A battery cabinet bay of up to 460 kg stands 120 mm above the plant-room floor on two supports, one along each side, and this is that support; 600 are needed a year. Measured inward from its outer side (x), from mid-depth (y) and from the floor (z), the frame's corner blocks rest on it with M12 threads at x 15, y ±260, z 120, for socket-head screws driven from below with a 10 mm key, and removable trims at front and rear, y ±290, lap it from x 85 to 109 with an M6 screw at x 97, z 60. It must also take M12 floor anchors, leave the middle open for forks and cables once the trims are off, and stand up to hosing.

The support takes half a bay, 230 x 9.81 = 2,260 N, and has to be reachable with tools in a height of 120 mm. I fold it from laser-cut 3 mm DC01 steel and powder-coat it. In 3 mm an M6 thread still gets three turns, so the trims need no nuts.

The upper flange, 36 mm wide, lies under the corner blocks. Its two 14 mm holes pass the M12 screws, and equal holes straight below let the key through, which measures 11.5 mm over its corners.

The lower flange is 70 mm wide. Its anchor slots, 20 x 14 mm at x 48, therefore begin 5 mm beyond the upper flange's edge and are not covered by it.

Both ends turn inward by 109 mm at full height. They brace the wall against folding over, and give the trims a flat face to lie on. Between two supports the front stays open.

The part in FreeCAD (millimetres):

```python
"""Plinth side. x runs inward from its outer side, y from mid-depth, z from mid-height, 60 mm above the floor."""

import FreeCAD as App
import Part
from FreeCAD import Vector

BAY_W = 800
BAY_D = 600
PLINTH_W, PLINTH_D, PLINTH_H = 786, 580, 120
PLINTH_T, PLINTH_CORNER, PLINTH_FLANGE = 3, 85, 36
TRIM_LAP = 24
TRIM_SCREW_IN = PLINTH_CORNER + TRIM_LAP / 2  # the trims come off for forks, anchors and cables
PLINTH_SOLE, ANCHOR_HOLE, ANCHOR_IN, ANCHOR_PITCH = 70, 14, 48, 440  # M12 floor anchors, clear of posts and upper flange
RELIEF = 0.5  # corner notches reach past the bend zone
POST_W = 44
POST_D = 55
RECESS_Y = 25
CORNER_X, CORNER_Y = (BAY_W - POST_W) / 2, (RECESS_Y + POST_D) / 2


def span(size, middle=0):
    return middle - size / 2, middle + size / 2


def grid(us, vs):
    return [(u, v) for u in us for v in vs]


def flat(size, t):
    """What is left of an outside size between two bends and their reliefs."""
    return size - 4 * t - 2 * RELIEF


def block(xs, ys, zs):
    return Part.makeBox(xs[1] - xs[0], ys[1] - ys[0], zs[1] - zs[0], Vector(xs[0], ys[0], zs[0]))


def rounded(xs, width, length, r):
    """Block centred in y and z, with its two upright edges at the low x rounded."""
    s = block(xs, span(width), span(length))
    back = [e for e in s.Edges
            if abs(e.CenterOfMass.x - xs[0]) < 1e-6 and abs(e.CenterOfMass.z) < 1e-6]
    return s.makeFillet(r, back)


def channel(width, tip, t, length):
    """Sheet bent to a U of that outside width at inside radius t, its back on x = 0 and its length along z."""
    return rounded((0, tip), width, length, 2 * t).cut(rounded((t, tip), width - 2 * t, length, t))


def slot(x, y, z, length, width, depth):
    """Slot along y, from z upward."""
    r, a = width / 2, (length - width) / 2
    outline = [
        Part.LineSegment(Vector(x + r, y - a, z), Vector(x + r, y + a, z)),
        Part.Arc(Vector(x + r, y + a, z), Vector(x, y + a + r, z), Vector(x - r, y + a, z)),
        Part.LineSegment(Vector(x - r, y + a, z), Vector(x - r, y - a, z)),
        Part.Arc(Vector(x - r, y - a, z), Vector(x, y - a - r, z), Vector(x + r, y - a, z)),
    ]
    return Part.Face(Part.Wire([c.toShape() for c in outline])).extrude(Vector(0, 0, depth))


PLINTH_BOLTS = grid([PLINTH_W / 2 - CORNER_X], span(BAY_D - 2 * CORNER_Y))

face = PLINTH_CORNER + TRIM_LAP

# sole, back and upper flange
section = channel(PLINTH_H, PLINTH_SOLE, PLINTH_T, flat(PLINTH_D, PLINTH_T))
section = section.rotated(Vector(0, 0, 0), Vector(1, 0, 0), 90)
section = section.cut(block((PLINTH_FLANGE, PLINTH_SOLE + 1), span(PLINTH_D), (PLINTH_H / 2 - 2 * PLINTH_T, PLINTH_H / 2 + 1)))

corners = channel(PLINTH_D, face, PLINTH_T, flat(PLINTH_H, PLINTH_T))
faces = [block((2 * PLINTH_T + RELIEF, face), span(PLINTH_T, y), span(PLINTH_H))
         for y in span(PLINTH_D - PLINTH_T)]  # the corner faces have the full height
side = section.multiFuse([corners] + faces).removeSplitter()

# the lower ones pass the key
cuts = [Part.makeCylinder(ANCHOR_HOLE / 2, PLINTH_H, Vector(x, y, -PLINTH_H / 2)) for x, y in PLINTH_BOLTS]
cuts += [slot(x, y, -PLINTH_H / 2, ANCHOR_HOLE + 6, ANCHOR_HOLE, PLINTH_T)
         for x, y in grid([ANCHOR_IN], span(ANCHOR_PITCH))]
cuts.append(Part.makeCylinder(6 / 2, PLINTH_D, Vector(TRIM_SCREW_IN, -PLINTH_D / 2, 0), Vector(0, 1, 0)))  # M6
side = side.cut(cuts).removeSplitter()

result = side
Part.show(result)
```
